The lever of a scissor-type spot welding gun turns an air cylinder's push into weld force and passes the weld current to its copper arm. Positions are forward and up from the pivot's axis.
- The pivot is a 32 mm pin in an insulating bush, 38 mm outside and 70 mm long. The cheeks beside it are 94 mm apart, with an 11.85 mm insulating spacer on each side.
- The cylinder's rod eye is at (30, 125). It is 27 mm wide over its insulating bushes and turns on a 20 mm pin, which two retaining rings hold, 52.4 mm apart. It pushes forward with 6.1 kN, 128 mm from the pivot.
- The copper arm is a 40 mm round bar, 27 mm above the pivot, and may start 35 mm ahead of it. It must be replaceable and adjustable. Its tip is 415 mm ahead.
- A flexible conductor, 48 mm wide, comes up from below to (65, −23), with one M10 screw.
- It works among spatter and dripping water. 1,500 a year.

Weld current passes through this part, so it is brass, and its branching shape makes it a sand casting.

The body is 44 mm thick and wraps the pivot and the rod's pin. Its moment is 6,140 × 0.128 = 785 N m. At the pivot, 68 mm wide less the 38 mm bush seat, that gives about 28 MPa without counting the bosses. The bosses are 70 mm wide, the bush's length.

A fork with a 30 mm slot takes the rod's eye. Its cheeks are 7 mm thick at the slot's foot, where they bend with about 20 MPa, and thicker round the pin.

The arm sits 75 mm deep in a 64 mm socket. The socket is slit along one side, and two M10 screws draw it shut. That grips the bar, gives good contact for the current and lets the arm be turned or changed. The conductor's pad is cast directly under the socket, so the current crosses only a short piece of brass.

The model, in CadQuery:

```python
"""Gun lever: x points forward, y to the left and z up. The pivot's axis is at x = 590, z = 70."""

from math import acos, atan2, cos, degrees, hypot, radians, sin, tan
import cadquery as cq

STOCK = 3  # on cast faces that are machined
DRAFT = 1.5
SLIP = 0.04  # on the socket's bore, so that the arm slides in
LEAD = 0.8  # lead-in chamfer
DRILL_POINT = 140
PITCH = {5: 0.8, 6: 1, 8: 1.25, 10: 1.5, 12: 1.75, 14: 2, 16: 2, 20: 2.5, 24: 3}
CLEAR = {5: 5.5, 6: 6.6, 8: 9, 10: 11, 12: 13.5, 16: 17.5, 20: 22}
SINK = {5: 10, 6: 11, 8: 15, 10: 18, 12: 20, 16: 26, 20: 33}


def polar(radius, angle, centre=(0, 0)):
    return centre[0] + radius * cos(radians(angle)), centre[1] + radius * sin(radians(angle))


def outline(circles, y, inset=0):
    """The belt round the circles (x, z, radius), counterclockwise, at a level y."""
    plane = cq.Workplane("XZ", origin=(0, y, 0))
    circles = [(u, v, r - inset) for u, v, r in circles]
    if len(circles) == 1:
        u, v, r = circles[0]
        return plane.moveTo(u, v).circle(r).val()
    normals = [degrees(atan2(b[1] - a[1], b[0] - a[0]) - acos((a[2] - b[2]) / hypot(b[0] - a[0], b[1] - a[1])))
               for a, b in zip(circles, circles[1:] + circles[:1])]
    belt = None
    for (u, v, r), start, end in zip(circles, normals[-1:] + normals[:-1], normals):
        turn = (end - start) % 360
        first, middle, last = (polar(r, start + turn * f, (u, v)) for f in (0, 0.5, 1))
        belt = belt.lineTo(*first) if belt else plane.moveTo(*first)
        belt = belt.threePointArc(middle, last)
    return belt.close().val()


def slab(circles, half):
    """An outline extruded along y, drafted both ways from y = 0."""
    wires = [outline(circles, y, abs(y) * tan(radians(DRAFT))) for y in (-half, 0, half)]
    return cq.Workplane(obj=cq.Solid.makeLoft(wires, True))


GUN_PIVOT = (590, 70)
CLEVIS = (620, 195)
LEVER_BUSH_D = 38
BOSS_Y = 35
ARM_Z = 97
GUN_ARM_D = 40
SOCKET_X = (625, 700)
CLAMP_SCREWS, CLAMP_HALF, SLIT = [(660, -34), (686, -34)], 19, 3
CLEVIS_HALF = 28
CLEVIS_SEAT = 26
CLEVIS_GAP = 15
SHUNT_W = 48
SHUNT_X = 655
SHUNT_DROP = 50

pivot = (GUN_PIVOT[0], 0, GUN_PIVOT[1])
clevis = (CLEVIS[0], 0, CLEVIS[1])

# lever and clevis
lever = slab([(*GUN_PIVOT, 34), (655, 110, 15), (*CLEVIS, 24)], 22).faces("<Y or >Y").edges().fillet(4)
clevis_boss = slab([(*CLEVIS, 26)], CLEVIS_HALF).faces("<Y or >Y").edges().fillet(3)
pivot_boss = slab([(*GUN_PIVOT, 28)], BOSS_Y)

# arm socket, with its shunt pad and clamp
socket = (
    cq.Workplane("YZ", origin=(SOCKET_X[0] - 12, 0, ARM_Z))
    .circle(32)
    .extrude(SOCKET_X[1] - SOCKET_X[0] + 12)
    .faces("<X")
    .edges()
    .fillet(8)
)
shunt_pad = (
    cq.Workplane("XY", origin=(SHUNT_X, 0, ARM_Z - SHUNT_DROP))
    .rect(42, SHUNT_W)
    .extrude(SHUNT_DROP - 10)
    .edges("|Z")
    .fillet(6)
)
clamp_x = CLAMP_SCREWS[0][0] - 14
clamp = (
    cq.Workplane("YZ", origin=(clamp_x, -32, ARM_Z))
    .rect(28, 2 * (CLAMP_HALF + STOCK))
    .extrude(SOCKET_X[1] - clamp_x)
    .edges("|X")
    .fillet(3)
)

piece = lever.union(clevis_boss).union(socket).union(pivot_boss).union(shunt_pad).union(clamp)

# clevis gap, ring seats and pin
piece = piece.cut(cq.Workplane("XY", origin=clevis).box(160, 2 * CLEVIS_GAP, 90))
for y in (CLEVIS_SEAT + 3, -CLEVIS_SEAT):
    piece = piece.cut(cq.Workplane("XZ", origin=(CLEVIS[0], y, CLEVIS[1])).circle(36 / 2).extrude(3))
piece = piece.cut(cq.Workplane("XZ", origin=clevis).circle(20 / 2).extrude(CLEVIS_SEAT, both=True))

# bush seat
r = LEVER_BUSH_D / 2
bush_seat = (
    cq.Workplane("XY", origin=pivot)
    .polyline([(0, -BOSS_Y - 1), (r, -BOSS_Y - 1), (r, BOSS_Y - LEAD), (r + LEAD, BOSS_Y), (0, BOSS_Y)])
    .close()
    .revolve(360, (0, 0), (0, 1))
)
piece = piece.cut(bush_seat)

# arm socket's bore
r = (GUN_ARM_D + SLIP) / 2
arm_bore = (
    cq.Workplane("XY", origin=(0, 0, ARM_Z))
    .polyline([(SOCKET_X[0], 0), (SOCKET_X[1], 0), (SOCKET_X[1], r + LEAD), (SOCKET_X[1] - LEAD, r), (SOCKET_X[0], r)])
    .close()
    .revolve(360, (0, 0), (1, 0))
)
piece = piece.cut(arm_bore)

# clamp screws: spot faces, clearance holes above the slit and threads below it
split = cq.Workplane("XY", origin=(0, 0, ARM_Z))
piece = (
    piece.cut(split.workplane(offset=CLAMP_HALF).pushPoints(CLAMP_SCREWS).circle(SINK[10] / 2).extrude(6))
    .cut(cq.Workplane("XY", origin=(0, 0, ARM_Z)).pushPoints(CLAMP_SCREWS).circle(CLEAR[10] / 2).extrude(CLAMP_HALF))
    .cut(cq.Workplane("XY", origin=(0, 0, ARM_Z)).pushPoints(CLAMP_SCREWS).circle(10 / 2).extrude(-CLAMP_HALF - STOCK))
)

# slit
slit = cq.Workplane("XY", origin=(714, -66, ARM_Z - SLIT / 2)).slot2D(192, 100).extrude(SLIT)
piece = piece.cut(slit)

# shunt screw
core = (10 - PITCH[10]) / 2
deep = 16 + 3 * PITCH[10]
shunt_screw = (
    cq.Workplane("XZ", origin=(SHUNT_X, 0, ARM_Z - SHUNT_DROP))
    .polyline([(0, 0), (5, 0), (5, 16), (core, 16), (core, deep), (0, deep + core / tan(radians(DRILL_POINT / 2)))])
    .close()
    .revolve(360, (0, 0), (0, 1))
)
piece = piece.cut(shunt_screw)

result = piece
```
